- Carries a lift motor and its speed controller at the end of a drone's rear arm. Two per aircraft, 800 a year.
- Datum: centre of the arm's end face; y away from the arm, z up.
- Arm: carbon tube, 25 mm outside, 1 mm wall. Leads come out of its bore.
- Motor: upright axis at y 35, base 44 mm across with its lower edge bevelled 2 mm, four M3 threads on a 25 mm circle. A shaft clip under its centre needs 10 mm clear. Three 2.4 mm leads leave the base on the arm's side.
- Controller: 24 x 42 x 10 mm, centred at y 31, on a 1 mm thermal pad. It needs cooling and must stay reachable.
- Loads: 40 N upward at the motor, 0.9 N m about its axis.
- The motor must be levelled on the round arm at assembly.
- Outdoors, in the rotor's wash.

The frame has to grip a tube, hold a motor and shed a controller's heat, so I make it in aluminium. At 800 a year I mill it from 6061-T6 bar; a casting die would still leave the bore and threads to machine.

A split collar, 28 mm long and bored to 25.05 mm, clamps the arm with one M3 screw. With no key, the frame can be turned level before tightening.

Beyond it lies a box 43 mm wide and 24 mm high, open underneath. A screwed-on cover will close it and carry the controller, which comes out with it. The motor stands on the 2.5 mm top. From the screws to the side wall is about 10 mm, so half the thrust makes 20 x 10 = 200 N mm; over a 30 mm strip that's about 6.4 MPa.

The pocket narrows at both ends to leave solid metal for four M2.5 threads. An 8 mm hole at y 8.2 takes a grommet for the motor leads, just clear of the motor's base.

The model, in CadQuery:

```python
"""Rear frame."""

import cadquery as cq

TUBE = 25
LEAD_IN = 0.5
CORNER = 3.2
COLLAR_D, COLLAR_L, CLAMP_AT, EAR_HALF, EAR_L, EAR_Z, SLIT = 28, 28, (-23.5, -18.2), 5, 9, -22, 2
FRAME_HALF = 21
FRAME_Z = 12
FRAME_FLOOR = 2.5
FRAME_SCREWS = [(s * 16.5, y) for y in (13.5, 50.5) for s in (1, -1)]
FRAME_THREAD, FRAME_DRILL, FRAME_WIRE_D = 6, 8, 18
REAR_FRAME_L, REAR_MOTOR_Y = 62, 35
REAR_BUSH_Y, REAR_BUSH = 8.2, (6, 8, 10)  # the phase leads go in just clear of the motor's base
MOTOR_PCD = 25


def both(half):
    """The corners of an outline that is symmetric about its second axis, from one half."""
    return [*half, *((-x, y) for x, y in reversed(half))]


REAR_PLAN = [(COLLAR_D / 2 + 0.5, 0), (FRAME_HALF + 0.5, 10), (FRAME_HALF + 0.5, REAR_FRAME_L - 9), (FRAME_HALF - 8.5, REAR_FRAME_L)]
RIB_Z = -COLLAR_D / 2 - 0.2
ESC_HALF, POCKET_HALF, POCKET_WIDE_Y, FRAME_WALL = 12.5, 19, (17, 47), 3
REAR_POCKET_END = REAR_FRAME_L - 3.5
COLLAR_BORE = TUBE + 0.05
MOTOR_SCREW_CLEAR = 3.4
MOTOR_CLIP_CLEAR = 10


def esc_pocket(end):
    near, far = POCKET_WIDE_Y
    half = [(ESC_HALF, FRAME_WALL), (ESC_HALF, near), (POCKET_HALF, near), (POCKET_HALF, far), (ESC_HALF, far), (ESC_HALF, end)]
    return (
        cq.Workplane("XY", origin=(0, 0, -FRAME_Z))
        .polyline(both(half)).close()
        .extrude(2 * FRAME_Z - FRAME_FLOOR)
        # the inward corners, where the pocket widens
        .edges("|Z")
        .filter(lambda e: abs(e.Center().x) < ESC_HALF + 0.1 and near - 1 < e.Center().y < far + 1)
        .fillet(2.5)
        # the outward corners
        .edges("|Z")
        .filter(lambda e: abs(e.Center().x) > POCKET_HALF - 0.1 or e.Center().y < FRAME_WALL + 0.1 or e.Center().y > end - 0.1)
        .fillet(CORNER)
    )


def collar():
    """The slit collar that clamps a frame on its arm."""
    ear_top = -COLLAR_D / 4
    ear = (
        cq.Workplane("XZ")
        .center(0, (EAR_Z + ear_top) / 2)
        .rect(2 * EAR_HALF, ear_top - EAR_Z)
        .extrude(COLLAR_L)
        .edges("|Y").edges("<Z").fillet(1)
    )
    body = (
        cq.Workplane("XZ")
        .circle(COLLAR_D / 2)
        .extrude(COLLAR_L)
        .union(ear)
        .edges("|Y")
        .filter(lambda e: abs(abs(e.Center().x) - EAR_HALF) < 1e-3 and e.Center().z > EAR_Z + 2)
        .fillet(CORNER)
    )
    r = COLLAR_BORE / 2
    bore = (
        cq.Workplane("XY")
        .polyline([(0, 0), (r, 0), (r, LEAD_IN - COLLAR_L), (r + LEAD_IN, -COLLAR_L), (0, -COLLAR_L)]).close()
        .revolve(360, (0, 0, 0), (0, 1, 0))
    )
    relief = cq.Workplane("XY", origin=(0, EAR_L - COLLAR_L, EAR_Z)).box(
        COLLAR_D, COLLAR_L - EAR_L, RIB_Z - EAR_Z, centered=(True, False, False)
    )
    slit = cq.Workplane("XY", origin=(0, -COLLAR_L, EAR_Z)).box(
        SLIT, COLLAR_L - FRAME_WALL, -EAR_Z, centered=(True, False, False)
    )
    clamp = cq.Workplane("YZ").center(*CLAMP_AT)
    return (
        body.cut(relief)
        .cut(bore)
        .cut(slit)
        .cut(clamp.circle(MOTOR_SCREW_CLEAR / 2).extrude(EAR_HALF))
        .cut(cq.Workplane("YZ").center(*CLAMP_AT).circle(3 / 2).extrude(-EAR_HALF))
    )


def holes(d, centres, z, depth):
    return cq.Workplane("XY", origin=(0, 0, z)).pushPoints(centres).circle(d / 2).extrude(depth)


motor_screws = (
    cq.Workplane("XY", origin=(0, REAR_MOTOR_Y, 0))
    .polarArray(MOTOR_PCD / 2, 45, 360, 4)
    .circle(MOTOR_SCREW_CLEAR / 2)
    .extrude(FRAME_Z)
)

frame = (
    cq.Workplane("XY")
    .polyline(both(REAR_PLAN)).close()
    .extrude(FRAME_Z, both=True)
    .edges("|Z").filter(lambda e: e.Center().y > REAR_FRAME_L - 10).fillet(5)
    .edges("|Z").filter(lambda e: abs(e.Center().y - 10) < 1e-3).fillet(4)
    .cut(esc_pocket(REAR_POCKET_END))
    .union(collar())
    .cut(cq.Workplane("XZ").circle(FRAME_WIRE_D / 2).extrude(-(FRAME_WALL + 1)))
    .cut(holes(2.5, FRAME_SCREWS, -FRAME_Z, FRAME_THREAD))
    .cut(holes(2.05, FRAME_SCREWS, -FRAME_Z, FRAME_DRILL))
    .cut(motor_screws)
    .cut(holes(REAR_BUSH[1], [(0, REAR_BUSH_Y)], 0, FRAME_Z))
    .cut(holes(MOTOR_CLIP_CLEAR, [(0, REAR_MOTOR_Y)], 0, FRAME_Z))
)

result = frame
```
